Two of the four propellers on a 60 g toy quadcopter turn clockwise seen from above, and this is that hand; at two an aircraft, 400,000 are needed a year. Each lifts 15 g in hover at 27,500 rpm with about 0.7 mN m available, and may reach 35,000 rpm. It is pushed by hand on a plain 0.8 mm shaft; measured from the shaft's tip, the motor's face is 5 mm below with a nose 0.5 mm high on it, the guard's bore has a radius of 23.7 mm, and its cage is 6.7 mm above out to a radius of 17.5 mm (6.1 there on the outer side), then slopes down to 3.5 mm at the bore fore and aft and 2.7 on the outer side. A spare must go over the shaft with the cage in place, the blades will hit furniture, and the moulder can't fill long sections much thinner than 1 mm.

Polypropylene blades bend on furniture and spring back, so I accept that they are less stiff than ABS ones. Two blades balance each other, and 44 mm across leaves 1.7 mm to the bore.

Thin sections would lift better, but the mould has to fill them from the hub. The blade starts at 1.1 mm, is still 0.9 at 19 mm radius, and only the last short stretch falls to 0.4. The nose is round and the trailing edge 0.3 mm.

At 35,000 rpm a blade of about 0.1 g, centred 12 mm out, pulls with some 16 N. Over 3 mm² at the root that is 5 MPa, which polypropylene carries easily.

The hub, 6.1 mm high, passes over the shaft under the cage if the blades point fore and aft. Its bore has three flats, 0.6 mm across their inscribed circle. The 0.8 mm shaft crushes them, which grips well without a closely held round hole. A cone at the mouth finds the shaft.

CAD program (build123d, mm):

```python
"""Propeller A."""

from math import copysign, sqrt
from build123d import *

SHAFT_D = 0.8
BLADE = [(0, 1.5, 1.5, 0, 1.1), (2.2, 1.6, 1.9, 1.7, 1.1), (4.5, 2.3, 3, 2.4, 1.1), (8, 3.4, 4.2, 2.7, 1.05), (12, 4.1, 4.6, 2.5, 1), (16, 3.8, 4.5, 2, 0.95),
         (19, 2.9, 3.6, 1.4, 0.9), (21, 1.6, 2.3, 0.7, 0.75), (22, 0.3, 1, 0.2, 0.4)]
AEROFOIL = [(0.03, 0.5), (0.12, 0.86), (0.3, 1), (0.65, 0.95), (0.88, 0.74)]  # share of the chord, share of the thickness
BLADE_EDGE, BLADE_CAMBER = 0.3, 0.04
HUB_D, HUB_FOOT_D, HUB_TOP_D, HUB_BELOW, HUB_ABOVE, HUB_BAND = 4.8, 3.6, 1.4, 3.8, 2.3, 1.1
HUB_BORE, HUB_MOUTH = 0.6, 1.5  # a three-sided bore, whose flats the motor's 0.8 shaft crushes


def turned(*angles):
    return Locations(*[Rot(0, 0, angle) for angle in angles])


def camber(row, share):
    """The point on the middle line of a clockwise blade's section, at that share of the chord behind its nose."""
    lead, trail, rise = row[1:4]
    chord = lead + trail
    return share * chord - lead, rise * (lead / chord - share) + 4 * BLADE_CAMBER * chord * share * (1 - share) * bool(rise)


hand = 1

with BuildPart() as blade:
    for row in BLADE:
        upper = [(share, part * row[4] / 2) for share, part in AEROFOIL] + [(1, BLADE_EDGE / 2)]
        stations = [(share, -off) for share, off in upper[::-1]] + [(0, 0)] + upper
        skin = [(hand * camber(row, share)[0], camber(row, share)[1] + off) for share, off in stations]
        with BuildSketch(Plane.YZ.offset(row[0])):
            with BuildLine():
                add(Edge.make_spline([Vector(p) for p in skin], parameters=[copysign(sqrt(share), off) for share, off in stations]))
                Line(skin[-1], skin[0])
            make_face()
    loft()
    split(bisect_by=Plane.YZ.offset(SHAFT_D), keep=Keep.TOP)
with BuildPart() as part:
    with BuildSketch(Plane.XZ):
        with BuildLine():
            Polyline((HUB_TOP_D / 2, HUB_ABOVE), (0, HUB_ABOVE), (0, HUB_MOUTH / 2 - HUB_BELOW), (HUB_MOUTH / 2, -HUB_BELOW),
                     (HUB_FOOT_D / 2, -HUB_BELOW), (HUB_D / 2, -HUB_BAND), (HUB_D / 2, HUB_BAND))
            RadiusArc((HUB_D / 2, HUB_BAND), (HUB_TOP_D / 2, HUB_ABOVE), -HUB_D / 2.4)
        make_face()
    revolve(axis=Axis.Z)
    with BuildSketch():
        RegularPolygon(HUB_BORE / 2, 3, major_radius=False)
    extrude(amount=-HUB_BELOW, mode=Mode.SUBTRACT)
    with turned(0, 180):
        add(blade.part)

result = part.part
```
